- Floor, sides and rack mounting of a 2U power shelf, up to 14 kg loaded, hung from front rails only. Datum: x from middle, y back from rack face, z up from underside (mm).
- Rack: face 482.6 wide, opening 450, height 88.9; M6 holes at x ±232.55, pairs 76.2 and 44.45 apart about mid-height.
- Three modules 144.2 wide at x 0, ±146.7: undersides z 3, rear faces home at y 280, pushed with 100 N. Mass centre y 138; rears must be free to tilt.
- Two partitions at x ±73.4; their feet have 3.2 holes 8 to the right, y 50 and 186.
- Cover: flat, underside z 86.6, but for a lip 17.5 wide at each rear corner, which comes down to z 74.1 against this part's rear face, y 303.5.
- Rear panel: front face y 303.5, M3 screws at x ±211, z 16 and 58; its M3 nuts above the floor at x 0, ±146.7, y 291.5. It bears the earth studs, and this part earths through it.
- 1,500 a year.

The rails carry the whole shelf at its front, so floor, walls and ears are one piece of 1.5 mm DC01, punched and folded. The ears have 10 x 7 slots for the M6 bolts.

Laps turned in from the wall tops take the cover's spot welds. Flanges at the rear take the panel on tapped collars. Powder coat would insulate that joint, so these flanges and their threads are masked.

Two embossed runners a bay, 1.5 high, lift the modules to z 3. They end at y 173, 35 behind the mass centre, which leaves the rear free to tilt.

Behind each runner a lance 20 wide stands up to z 7.75 as the stop. With 50 N on its tip, 6.25 above the floor, it sees 50 x 6.25 / (20 x 1.5² / 6) = 42 MPa.

Half-shear pegs, 3 across and 0.8 high, enter the partitions' holes and place them for welding. The floor screws are countersunk, so nothing hangs below the shelf.

CAD program (CadQuery, mm):

```python
"""Base."""

import math

import cadquery as cq

WIDTH, DEPTH, HEIGHT, SHELL_T = 442, 305, 88.1, 1.5
RACK_W, RACK_HOLES_X, RACK_HOLES_Z, RACK_SLOT = 482.6, 465.1, (76.2, 44.45), (10, 7)  # rack 19 2U
EAR_W, EAR_R, EAR_NOTCH = 18, 3, 4.5
WALL_SLOT, WALL_SLOT_AT = (4, 40), (32, 60)
LAP = 14
LAP_FROM = 36
ROOF, WALL_END = HEIGHT - SHELL_T, DEPTH - SHELL_T
PANEL_T, PANEL_FLANGE = 1.2, 16  # thickness of the dividers; width of the flanges that take the rear panel
END_HOLES = [(s * 211, z) for s in (-1, 1) for z in (16, 58)]
BAY_PITCH = (WIDTH - 2 * SHELL_T + PANEL_T) / 3
BAY_X = (-BAY_PITCH, 0, BAY_PITCH)
DIVIDER_X = (-BAY_PITCH / 2, BAY_PITCH / 2)
PEG, PEG_X, PEG_Y = (3, 0.8), 8, (50, 186)  # half-shears in the floor, which locate the dividers for welding
PEGS = [(x + PEG_X, y) for x in DIVIDER_X for y in PEG_Y]
RUNNER, RUNNER_H, RUNNER_X, RUNNER_Y = (140, 4), 1.5, 50, 103
RUNNERS = [(x + s * RUNNER_X, RUNNER_Y) for x in BAY_X for s in (-1, 1)]
STOP = (20, 7)  # a lance behind each runner, which the module comes home against
FACE = 23
CASE_D = 257
SINK_HOLE = 3.2
SINK_CONE = 4.6
COLLAR_H = 1.3
X, Y, Z = cq.Vector(1, 0, 0), cq.Vector(0, 1, 0), cq.Vector(0, 0, 1)

STOPS = [(x, FACE + CASE_D + (SHELL_T + STOP[1]) / 2) for x, _ in RUNNERS]  # middles of the lances' openings


def flange(corner, out, up, width, height, t):
    """A square bend and its leg; corner is the middle of the outside edge as if it were sharp."""
    c = math.sqrt(0.5)
    return (
        cq.Workplane(cq.Plane(corner, out, out.cross(up)))
        .moveTo(-2 * t, 0)
        .threePointArc((-2 * t * (1 - c), 2 * t * (1 - c)), (0, 2 * t))
        .lineTo(0, height)
        .lineTo(-t, height)
        .lineTo(-t, 2 * t)
        .threePointArc((-t * (2 - c), t * (2 - c)), (-2 * t, t))
        .close()
        .extrude(width / 2, both=True)
    )


t, side, bend = SHELL_T, WIDTH / 2, 2 * SHELL_T
end, top = WALL_END - bend, ROOF - bend

ear = (
    cq.Workplane("XZ", origin=((RACK_W - EAR_W) / 2, 0, HEIGHT / 2))
    .rect(EAR_W, HEIGHT)
    .extrude(-t)
    .edges("|Y and >X")
    .fillet(EAR_R)
    .cut(
        cq.Workplane("XZ")
        .pushPoints([(RACK_HOLES_X / 2, (HEIGHT + s * z) / 2) for z in RACK_HOLES_Z for s in (-1, 1)])
        .slot2D(*RACK_SLOT)
        .extrude(-t)
    )
)

base = (
    cq.Workplane("XY", origin=(0, bend, 0))
    .box(side - bend, end - bend, t, centered=False)
    .union(cq.Workplane("XY").box(side - EAR_NOTCH, bend, t, centered=False))
    .union(flange((side, WALL_END / 2, 0), X, Z, end - bend, top, t))
    .union(
        flange((side - t, 0, (EAR_NOTCH + top) / 2), -Y, X, top - EAR_NOTCH, RACK_W / 2 - EAR_W - side + t, t)
    )
    .union(flange((side, (LAP_FROM + end - bend) / 2, ROOF), Z, -X, end - bend - LAP_FROM, LAP, t))
    .union(flange((side, WALL_END, ROOF / 2), Y, -X, ROOF - 4 * bend, PANEL_FLANGE, t))
    .union(ear)
    .cut(cq.Workplane("YZ", origin=(side, 0, 0)).center(*WALL_SLOT_AT).rect(*WALL_SLOT).extrude(-t))
    .mirror("YZ", union=True)
)

# embossed runners
runners = (
    cq.Workplane("XY")
    .pushPoints(RUNNERS)
    .slot2D(RUNNER[0] + 2 * RUNNER_H, RUNNER[1] + 2 * RUNNER_H, 90)
    .extrude(RUNNER_H, taper=45)
)
base = base.union(runners.translate((0, 0, t))).cut(runners)

openings = cq.Workplane("XY").pushPoints(STOPS).rect(*STOP).extrude(t)
lances = (
    cq.Workplane("XY")
    .pushPoints([(x, y - STOP[1] / 2) for x, y in STOPS])
    .rect(STOP[0], t)
    .extrude(STOP[1] + t / 2)
)
base = base.cut(openings).union(lances)

pegs = cq.Workplane("XY").pushPoints(PEGS).circle(PEG[0] / 2).extrude(PEG[1])
base = base.union(pegs.translate((0, 0, t))).cut(pegs)

# extruded and tapped M3 collars
rear = cq.Workplane("XZ", origin=(0, WALL_END, 0)).pushPoints(END_HOLES)
base = base.union(rear.circle((3 + t) / 2).extrude(t + COLLAR_H))
base = base.cut(
    cq.Workplane("XZ", origin=(0, WALL_END, 0)).pushPoints(END_HOLES).circle(3 / 2).extrude(t + COLLAR_H)
)

# countersinks from under the floor
base = (
    base.copyWorkplane(cq.Workplane(cq.Plane((0, DEPTH - 13.5, 0), X, -Z)))
    .pushPoints([(x, 0) for x in BAY_X])
    .cskHole(SINK_HOLE, SINK_CONE, 90, depth=t)
)

result = base
```
